Two of these, 212 mm apart, carry a small underwater vehicle in salt water; one part serves both sides, 1,000 a year. Measured (x,z) from amidships and the floor, M4 screws hold rods at (185,10), (−205,12), (−152,204) and (−242,178), the last pulling 680 N aft; hull cradles at x −79 and 139, z 40 and 82; thrusters at (−2,25), (−2,49), (−189,68), (−213,68); a lamp at (268,151); a handle at (5,188), (5,210); M3 screws hold a canister at (39,187), (51,187), and M5 bolts a polyethylene float, whose length scatters 1 %, at (−225,175), (205,175). Leads pass 12 mm snap-in bushings for panels to 3.2 mm at (−2,100), (−124,78), a 10 mm strap loops through at x −190, z 146.5 and 172.5, and a gun's M4 clamp screw swings 400 mm ahead of (−152,204), 3.1 to 7.6° below level.

Everything bolts on flat, so a flat sheet serves both sides, and laser cutting makes all its holes in one go. I use 3 mm aluminium 5052-H32, anodised. The bushings snap into it, and 680 N on an M4 screw bears with 680 / (4 × 3) = 57 MPa.

The float's rear bolt sits in a round hole and locates it. The front bolt has an 18 mm slot, which gives it 6.5 mm each way. Scatter takes 4.3 mm of the 430 mm spacing, and a 30 K change about 2 mm more.

The gun's clamp screw runs in a 4.5 mm slot curved about the pivot, and the slot's ends are its stops. A further length of slot follows below a narrow bridge. Rows of rounded windows take out about 190 g. The cut edges of outline and windows are broken 0.3 mm, because cables and hands touch them. The model doesn't draw this; it is done after cutting and before anodising.

The model, in FreeCAD:

```python
"""Side plate, drawn flat: x forward from amidships, y up from the floor (the brief's z), z through the sheet."""

import math
import FreeCAD as App
import Part
from FreeCAD import Vector

SIDES = (-1, 1)  # starboard, port
CLEAR = {2.5: 2.9, 3: 3.4, 4: 4.5, 5: 5.5, 6: 6.6, 8: 9}
PLATE_T = 3
PLATE_H, STERN_X, BOW_X, NOSE_X = 235, -252, 266, 280
PLATE = [(STERN_X, 22, 12), (-200, 0, 60), (190, 0, 120), (BOW_X, 26, 14), (BOW_X, 135, 4), (NOSE_X, 143, 4), (NOSE_X, 186, 5),
         (145, PLATE_H, 30), (-190, PLATE_H, 30), (STERN_X, 205, 10)]
WINDOW_XS, WINDOW_Z, WINDOW_W, WINDOW_H = (-148, -102, -56, 24, 70, 116, 162), 35, 30, 44
SLOT_SPANS, SLOT_ROWS = ((-130, -22), (66, 126), (146, 186)), ((184, 28), (135, 44))  # from and to; height and width
BOW_WINDOWS = [[(197, 19, 4), (251, 37, 6), (251, 70, 6), (201, 70, 4)], [(162, 87, 4), (207, 87, 4), (222, 152, 4), (198, 152, 4), (198, 104, 4)]]
LEAD_HOLES, LEAD_HOLE_D = ((-2, 100), (-124, 78)), 12
ANCHOR_ROD, LOW_RODS = (-242, 178), ((185, 10), (-205, 12))
AIM_SLOT_W = 4.5
AIM_SLOT_ANGLE = 11
AIM_RANGE, AIM_BRIDGE = (-2.5, 2), 1  # degrees nose down; a bridge across the slot stops the beam 2 mm short of the hull
CRADLE_XS = (-79, 139)
CRADLE_SCREW_ZS = (40, 82)
COIL_AT = (-190, 128)
COIL_BELT_W = 10
COIL_BELT_RS = (20, 43)
FLOAT_X = -10
FLOAT_Z = 175
FLOAT_BOLT_X = 215
FLOAT_SLOT = 18  # the bow bolt's slot in the plate takes up 1 % of moulding scatter and 30 K
HANDLE_X = 5
HANDLE_SCREW_ZS = (188, 210)
SIDE_THRUSTER, STERN_THRUSTER = (-2, 76), (-162, 68)
FOOT_ZS = (27, 51)
LAMP_SCREW = (268, 151)
MUZZLE, GUN_PITCH = (342, 178), 5.6
BARREL_D = 25
BEAM_H = 20
BEAM_Z = -BARREL_D / 2 - BEAM_H / 2
GUN_ROD_XS = (-94, -494)
CANISTER_D = 36
CANISTER_ENDS = (32, 182)
CANISTER_Z = 157
CANISTER_SCREWS = (7, 19)
CANISTER_LEG = 17


def outline(corners):
    """A face through corners (x, y, radius)."""
    points = [Vector(x, y, 0) for x, y, _ in corners]
    arcs = []
    for i, p in enumerate(points):
        r = corners[i][2]
        u = (points[i - 1] - p).normalize()
        v = (points[(i + 1) % len(points)] - p).normalize()
        half = u.getAngle(v) / 2
        inward = (u + v).normalize()
        length = r / math.tan(half)
        arcs.append((p + u * length, p + inward * (r / math.sin(half) - r), p + v * length))
    edges = []
    for i, arc in enumerate(arcs):
        edges.append(Part.Arc(*arc).toShape())
        edges.append(Part.LineSegment(arc[2], arcs[(i + 1) % len(arcs)][0]).toShape())
    return Part.Face(Part.Wire(edges))


def rounded_rectangle(x, y, width, height, radius):
    """A face centred on (x, y)."""
    w, h = width / 2, height / 2
    return outline([(x - w, y - h, radius), (x + w, y - h, radius), (x + w, y + h, radius), (x - w, y + h, radius)])


def slot(x, y, width, height):
    """A round-ended slot along x, centred on (x, y), width over all."""
    w, r = width / 2, height / 2
    a, b = Vector(x - w + r, y - r, 0), Vector(x + w - r, y - r, 0)
    c, d = Vector(x + w - r, y + r, 0), Vector(x - w + r, y + r, 0)
    return Part.Face(Part.Wire([
        Part.LineSegment(a, b).toShape(),
        Part.Arc(b, Vector(x + w, y, 0), c).toShape(),
        Part.LineSegment(c, d).toShape(),
        Part.Arc(d, Vector(x - w, y, 0), a).toShape(),
    ]))


def arc_slot(centre, radius, low, high, width):
    """A round-ended slot along an arc, between two angles in degrees."""
    low, high = math.radians(low), math.radians(high)
    r = width / 2

    def at(distance, angle):
        return Vector(centre[0] + distance * math.cos(angle), centre[1] + distance * math.sin(angle), 0)

    low_tip = at(radius, low) + Vector(math.sin(low), -math.cos(low), 0) * r
    high_tip = at(radius, high) + Vector(-math.sin(high), math.cos(high), 0) * r
    middle = (low + high) / 2
    return Part.Face(Part.Wire([
        Part.Arc(at(radius + r, low), at(radius + r, middle), at(radius + r, high)).toShape(),
        Part.Arc(at(radius + r, high), high_tip, at(radius - r, high)).toShape(),
        Part.Arc(at(radius - r, high), at(radius - r, middle), at(radius - r, low)).toShape(),
        Part.Arc(at(radius - r, low), low_tip, at(radius + r, low)).toShape(),
    ]))


GUN = App.Placement(Vector(MUZZLE[0], 0, MUZZLE[1]), App.Rotation(Vector(0, 1, 0), GUN_PITCH))
GUN_RODS = [(p.x, p.z) for p in [GUN.multVec(Vector(x, 0, BEAM_Z)) for x in GUN_ROD_XS]]
RODS = [GUN_RODS[0], LOW_RODS[0], GUN_RODS[1], LOW_RODS[1], ANCHOR_ROD]  # the first two take wing screws
FOOT_SCREWS = [*[(SIDE_THRUSTER[0], SIDE_THRUSTER[1] - z) for z in FOOT_ZS],
               *[(STERN_THRUSTER[0] - z, STERN_THRUSTER[1]) for z in FOOT_ZS]]
CANISTER_TOP = CANISTER_Z + CANISTER_D / 2
BRACKET_SCREWS = [(CANISTER_ENDS[0] + x, CANISTER_TOP + CANISTER_LEG - 5) for x in CANISTER_SCREWS]

pivot, reach = GUN_RODS[1], math.dist(*GUN_RODS)
slack = math.degrees((AIM_SLOT_W - 4) / 2 / reach)  # of the wing screw in the slot

openings = [rounded_rectangle(x, WINDOW_Z, WINDOW_W, WINDOW_H, 5) for x in WINDOW_XS]
for x0, x1 in SLOT_SPANS:
    for z, high in SLOT_ROWS:
        openings.append(rounded_rectangle((x0 + x1) / 2, z, x1 - x0, high, 8))
for corners in BOW_WINDOWS:
    openings.append(outline(corners))
for start, end in ((AIM_RANGE[0] + slack, AIM_RANGE[1] - slack), (AIM_RANGE[1] + AIM_BRIDGE, AIM_SLOT_ANGLE)):
    openings.append(arc_slot(pivot, reach, -GUN_PITCH - end, -GUN_PITCH - start, AIM_SLOT_W))
openings.append(slot(FLOAT_X + FLOAT_BOLT_X, FLOAT_Z, FLOAT_SLOT, CLEAR[5]))
for s, r in zip(SIDES, COIL_BELT_RS):
    openings.append(slot(COIL_AT[0], COIL_AT[1] + r + s * PLATE_T / 2, COIL_BELT_W + 4, PLATE_T))

cutters = []
for face in openings:
    face.translate(Vector(0, 0, -1))
    cutters.append(face.extrude(Vector(0, 0, PLATE_T + 2)))
for d, places in ((CLEAR[4], [*RODS[1:], *FOOT_SCREWS, LAMP_SCREW, *[(x, z) for x in CRADLE_XS for z in CRADLE_SCREW_ZS], *[(HANDLE_X, z) for z in HANDLE_SCREW_ZS]]),
                  (CLEAR[5], [(FLOAT_X - FLOAT_BOLT_X, FLOAT_Z)]), (CLEAR[3], BRACKET_SCREWS), (LEAD_HOLE_D, LEAD_HOLES)):
    for x, y in places:
        cutters.append(Part.makeCylinder(d / 2, PLATE_T + 2, Vector(x, y, -1)))

plate = outline(PLATE).extrude(Vector(0, 0, PLATE_T))
result = plate.cut(cutters)
Part.show(result)
```
